- Job: connects a fume duct to its suction hose in a laser cleaning cell.
- Duct side: a flat steel wall, 3 mm thick, with 138 mm of flat width. The spigot stands square on it, and the joint must be airtight.
- Hose side: a rubber cuff of 100 mm bore with a worm-drive clip. The cuff needs 25 mm of grip.
- Flow: 800 m3/h of dusty air, at up to 25 mbar below the room.
- Load: the hose's weight and light tugs during filter work.
- The duct is painted as one piece once complete.
- Ten a year.

The cuff sets the outside at 100 mm, which is a stock tube size. A plain sawn length of S235 tube is enough, and it welds directly to the steel duct.

I take a 2 mm wall. It stands up to the clip and can be fillet-welded to a 3 mm wall without burning through. The bore is then 96 mm, and the air runs at 0.222 / 0.00724 = 31 m/s, fast enough to keep dust moving.

The length is 50 mm. The cuff grips the outer 25 mm; the other 25 mm keeps the clip and a screwdriver away from the weld. There is no bead or flange, since the clip holds against 25 mbar. Paint follows welding, so the tube needs no finish of its own.

CAD program (CadQuery, mm):

```python
"""Hose spigot."""

import cadquery as cq

HOSE_D = 100
SPIGOT_WALL = 2
HOSE_SPIGOT_L = 50

result = (
    cq.Workplane("XY")
    .circle(HOSE_D / 2)
    .circle(HOSE_D / 2 - SPIGOT_WALL)
    .extrude(HOSE_SPIGOT_L)
)
```
